The body of a camera drone is a sandwich of two aluminium plates, each 1.5 mm thick. Arm fittings hold the plates apart near the rim, and four posts do so in the gaps between the arms. Design the post.

- Keep the plates' inner faces 39 mm apart.
- Each plate has one 4.5 mm hole on the post's axis, for a screw from outside.
- The arm fittings carry the flight loads. The post's main load is its screws' clamping force, about 2 kN.
- Electronic units stand as near as 12 mm to the post's axis.
- It must stay tight under rotor vibration, outdoors in dry weather.
- 240 a year.

The plates fix the length at 39 mm and the holes call for M4 screws, so the choices left are diameter, thread depth and alloy.

I turn the post from 8 mm round bar in 7075-T6. Around an M4 thread that leaves a wall of 2 mm. The section there is π/4 × (8² − 4²) = 38 mm², so 2 kN gives 53 MPa. It also stays well clear of the units 12 mm from the axis.

Each end has an M4 thread 10 mm deep, two and a half diameters, which suits aluminium and leaves room for threadlocker. The tapping drill goes three pitches deeper so that the tap does not bottom. The two drillings together take 24 mm of the length, so almost 15 mm in the middle stays solid.

Both ends are faced square, since they set the gap, and have a 0.3 mm chamfer so that no burr lifts a plate.

The part in build123d (millimetres):

```python
"""Hub post."""

from build123d import *

PITCH = {2: 0.4, 2.5: 0.45, 3: 0.5, 4: 0.7, 6: 1.0}
POST_THREAD = 10
UP = (0, 0, 1)
DOWN = (0, 0, -1)
HANGING = (Align.CENTER, Align.CENTER, Align.MAX)
HUB_GAP = 39
HUB_POST_D = 8


def post_profile(d, height):
    return [(0, 0), (d / 2, 0, 0.3), (d / 2, height, 0.3), (0, height)]


def chamfered(profile):
    """The corners of a turned profile; a third number chamfers that corner."""
    points = []
    for before, corner, after in zip(profile[-1:] + profile[:-1], profile, profile[1:] + profile[:1]):
        here = Vector(*corner[:2])
        points += [tuple(here + (Vector(*other[:2]) - here).normalized() * corner[2])[:2] for other in (before, after)] if len(corner) > 2 else [corner]
    return points


def outline(points, plane=Plane.XY, radius=0):
    """A closed polygon as a face on that plane."""
    face = Face(Wire.make_polygon([Vector(*p) for p in points]))
    face = face if face.normal_at().Z > 0 else -face
    return plane * (face.fillet_2d(radius, face.vertices()) if radius else face)


def turn(profile, grooves=(), mode=Mode.ADD):
    """Revolves (radius, z) corners about Z, and cuts grooves given as (root radius, from, to)."""
    revolve(outline(chamfered(profile), Plane.XZ), Axis.Z, mode=mode)
    for root, low, high in grooves:
        revolve(outline([(root, low), (root + 3, low), (root + 3, high), (root, high)], Plane.XZ), Axis.Z, mode=Mode.SUBTRACT)


def facing(normal, points):
    """Places on a face with that outward normal, for holes and for their screws."""
    return [Plane(p, z_dir=normal).location for p in points]


def drill(places, d, depth, lead_in=0):
    with Locations(*places):
        Cylinder(d / 2, depth, align=HANGING, mode=Mode.SUBTRACT)
        if lead_in:
            Cone(d / 2, d / 2 + lead_in, lead_in, align=HANGING, mode=Mode.SUBTRACT)


def tap(places, size, depth):
    """A blind thread, with the tapping drill three pitches deeper."""
    drill(places, size, depth)
    drill(places, size - PITCH[size], depth + 3 * PITCH[size])


d = HUB_POST_D
height = HUB_GAP
size = 4

with BuildPart() as post:
    turn(post_profile(d, height))
    ends = facing(UP, [(0, 0, height)]) + facing(DOWN, [(0, 0, 0)])
    tap(ends, size, POST_THREAD)

result = post.part
```
